This rod bolts the lower corner of a tall pedestal door and pulls it onto a foam seal that is squeezed by 4.2 mm. Heights count from the pedestal's underside, with the door locked: the rod hangs on a crank's shoulder screw at 834.5 mm, slides on a guide with a like screw at 90 mm, straight below, and runs behind a fixed keeper whose upper edge is at 60 mm, with the floor at 20 mm. Guide and keeper offer their faces in one plane, both screws have shoulders 8 mm in diameter and length under 13 mm heads, and unlocking lifts the crank's screw by 31 mm while it swings 6.4 mm aside. The seal loads the tip with about 60 N, a jammed rod can get 258 N from the lock, and 150 are needed a year for outdoor pedestals.

A flat bar does this job, laser cut from 8 mm steel, 18 mm wide and 812.5 mm long, then ground and zinc plated.

Locked, its tip reaches 26 mm past the keeper's edge. Of that, 20 mm are a ramp of 18°, 6.5 mm deep, which catches the door while the seal still holds it 4.2 mm off. The last 6 mm are flat, so the seal can't push the rod back. After 31 mm of lift the tip clears the keeper by 5 mm.

The upper hole is 8.4 mm. The guide's slot is as wide and 41.4 mm long, which gives the travel and 1 mm at each end. Under both screw heads the bar is ground to 7.6 mm, so the 8 mm shoulders leave it 0.4 mm of play to slide and swing.

At the slot, 60 N × 36 mm on a section of 9.6 × 7.6 mm make 23 MPa. Pushed flatwise over 744 mm, the bar buckles at about 2.9 kN, far above 258 N.

The part in FreeCAD (millimetres):

```python
"""Lower rod. x runs down from the crank's screw to the tip; z = 0 is the face that slides on guide and keeper."""

from math import radians, tan

import FreeCAD as App
import Part
from FreeCAD import Vector

BASE_T = 20
FRAME_W = 40
LOCK_INSET = 70
CAM_RAMP = 18
ROD_W, ROD_T, ROD_THROW, ROD_LAP, ROD_LEAD, ROD_GUIDE = 18, 8, 31, 26, 6.5, 56  # the pedestal's lock rods; lap and guide from the tip
ROD_PIN_D = 8
ROD_SEAT_T, ROD_SEAT_L = 7.6, 24  # the rods are ground to this under their screws' heads, which leaves 0.4 of end play
STAY_PLAY = 0.4
CHARGER_W = 680
CHARGER_H = 2245
PLINTH_T = BASE_T
CHARGER_LOCK_Z = 850

ROD_PIN = {s: (LOCK_INSET - CHARGER_W / 2 - s * ROD_THROW / 2, CHARGER_LOCK_Z + s * ROD_THROW / 2) for s in (-1, 1)}
ROD_EDGE = {-1: PLINTH_T + FRAME_W, 1: CHARGER_H - FRAME_W}
ROD_L = {s: s * (ROD_EDGE[s] - z) + ROD_LAP for s, (_, z) in ROD_PIN.items()}


def slot(x, spacing, width, height):
    """A slot along x about (x, 0), with the given spacing of its ends' centres."""
    a, b, r = x - spacing / 2, x + spacing / 2, width / 2
    outline = Part.Wire([
        Part.LineSegment(Vector(a, -r, 0), Vector(b, -r, 0)).toShape(),
        Part.Arc(Vector(b, -r, 0), Vector(b + r, 0, 0), Vector(b, r, 0)).toShape(),
        Part.LineSegment(Vector(b, r, 0), Vector(a, r, 0)).toShape(),
        Part.Arc(Vector(a, r, 0), Vector(a - r, 0, 0), Vector(a, -r, 0)).toShape(),
    ])
    return Part.Face(outline).extrude(Vector(0, 0, height))


def rod_seats(length):
    """The middle and the length of the seats for a rod's two screws."""
    return [(0, ROD_SEAT_L), (length - ROD_GUIDE + ROD_THROW / 2, ROD_SEAT_L + ROD_THROW)]


def rod_blank(length):
    """About its pin on the crank."""
    blank = Part.makeBox(length + ROD_W * 2 / 3, ROD_W, ROD_T, Vector(-ROD_W * 2 / 3, -ROD_W / 2, 0))
    corners = [e for e in blank.Edges if e.BoundBox.ZLength > ROD_T / 2]
    blank = blank.makeFillet(3, corners)
    blank = blank.cut(Part.makeCylinder((ROD_PIN_D + STAY_PLAY) / 2, ROD_T))
    return blank.cut(slot(length - ROD_GUIDE + ROD_THROW / 2, ROD_THROW + 2, ROD_PIN_D + STAY_PLAY, ROD_T))


length = ROD_L[-1]

rod = rod_blank(length)
for x, seat in rod_seats(length):
    rod = rod.cut(Part.makeBox(seat, ROD_W, ROD_T - ROD_SEAT_T, Vector(x - seat / 2, -ROD_W / 2, ROD_SEAT_T)))

lead = Part.makePolygon([
    Vector(length - ROD_LEAD / tan(radians(CAM_RAMP)), -ROD_W / 2, 0),
    Vector(length, -ROD_W / 2, 0),
    Vector(length, -ROD_W / 2, ROD_LEAD),
    Vector(length - ROD_LEAD / tan(radians(CAM_RAMP)), -ROD_W / 2, 0),
])
rod = rod.cut(Part.Face(lead).extrude(Vector(0, ROD_W, 0)))

result = rod.removeSplitter()
Part.show(result)
```
